Treats up to 10 mm leave a pet camera along a line rising 30° outward. This part bridges the gap between a light ring inside and the port in the shell. Measure inward along that line from the shell's outer surface, mm.

The shell is 3 thick, 54.6 in outside radius here, and leans back 7°. Its port is 24.4 across at the surface and narrows inward by 1.5° a side. The light ring starts at 14. It is 26.7 across outside and 22.9 in the bore, with a flat on top, 12.7 from the axis, over its first 2.8. It is the only support. The thrower's case starts at 17.3.

Several treats pass at once at about 3 m/s, and none may meet an edge. Expect drool and a tongue. The shell and the thrower are assembled separately, so leave play between this part and the shell. 200,000 a year.

Treats travel outward, so each bore along the way should be a little larger than the one before. The light ring's bore is 22.9 mm, this tube starts at 23.1 mm and widens by 1.5° a side, and its mouth stays 0.3 mm inside the port all round. No edge then faces a treat, and the taper doubles as draft.

The inner end is a socket 3 mm deep that slips over the light ring and is bonded there. The line of flight meets the wall 23° off square, so the mouth is cut on a slant that follows the shell's inside, 1 mm clear of it. That slant fits only one way up. A flat in the socket, about 8.5 mm wide, matches the ring's and sets it.

ABS bonds well and wipes clean. It is injection moulded with two core pins that meet at the socket's shoulder, where the ring's end hides the joint.

Drool runs in down the 30° slope and meets the tube's mouth, which stands 0.3 mm proud of the port. An open gap there, even of 0.4 mm, would drain it into the body. So a ring of soft closed-cell foam is stuck on the mouth, 1.5 mm thick and set back 0.5 mm from the bore. At the top, the slant brings the foam 0.4 mm back inward by the time it meets the shell, so it still lies just behind the line of the bore, out of the treats' way. Squeezed by a third, the foam closes the 1 mm gap and still leaves play.

CAD program (CadQuery, mm):

```python
"""Exit tube. Z points out of the port; the mouth follows the inside of the shell, and the other end sits on the light ring (the diffuser, in the names below)."""

import math
import cadquery as cq

LEAD_IN = 0.4
SKIRT_R, SKIRT_Z = 62.8, 4.5  # 125 across once the edge is rounded
WAIST_R, WAIST_Z = 43.7, 162
WALL = 3
PORT_D, PORT_Z, LAUNCH = 24.4, 72, 30
TUBE_END = 14


def slope(angle):
    return math.tan(math.radians(angle))


def skin_r(z):
    """The body's outer radius on its lower cone."""
    return WAIST_R + (SKIRT_R - WAIST_R) * (z - WAIST_Z) / (SKIRT_Z - WAIST_Z)


TUBE = cq.Plane(
    origin=(0, -skin_r(PORT_Z), PORT_Z),
    xDir=(1, 0, 0),
    normal=(0, -math.cos(math.radians(LAUNCH)), math.sin(math.radians(LAUNCH))),
)


def envelope(depth):
    """All that lies deeper than depth under the skin, up to the waist."""
    low = -20
    return (
        cq.Workplane("XZ")
        .polyline([(0, low), (skin_r(low) - depth, low), (WAIST_R - depth, WAIST_Z), (0, WAIST_Z)])
        .close()
        .revolve(360, (0, 0, 0), (0, 1, 0))
    )


def port_r(along):
    return PORT_D / 2 - along * slope(1.5)


DIFFUSER_R, TUBE_SOCKET = 13.4, 3
TUBE_KEY = 0.7
TUBE_STEP = 0.3  # the tube's bore is this much inside the port, so that no edge stands in a treat's way
MOUTH_FOAM = 1.5  # thickness of the foam ring stuck on the mouth, which the shell squeezes by a third; it keeps drool out of the body

r, end, mouth = DIFFUSER_R + 0.02, TUBE_END + TUBE_SOCKET, -8
section = [
    (port_r(mouth) - TUBE_STEP, mouth),
    (r + 0.2, mouth),
    (r + 0.45, TUBE_END - 2.5),
    (r + 1.45, TUBE_END - 0.5),
    (r + 1.5, end),
    (r + 0.3, end),
    (r, end - LEAD_IN),
    (r - 0.03, TUBE_END),
    (port_r(TUBE_END) - TUBE_STEP, TUBE_END),
]
tube = (
    cq.Workplane("XZ")
    .polyline([(radius, -s) for radius, s in section])
    .close()
    .revolve(360, (0, 0, 0), (0, 1, 0))
)

# the flat that clocks its slanted mouth
key = (
    cq.Workplane("XY", origin=(0, 0, -TUBE_END))
    .moveTo(0, r + (0.5 - TUBE_KEY) / 2)
    .rect(9.2, TUBE_KEY + 0.5)
    .extrude(-(TUBE_SOCKET - LEAD_IN))
)

inside = envelope(WALL + MOUTH_FOAM * 2 / 3).val().moved(cq.Location(TUBE).inverse)

result = tube.union(key).intersect(cq.Workplane(obj=inside))
```
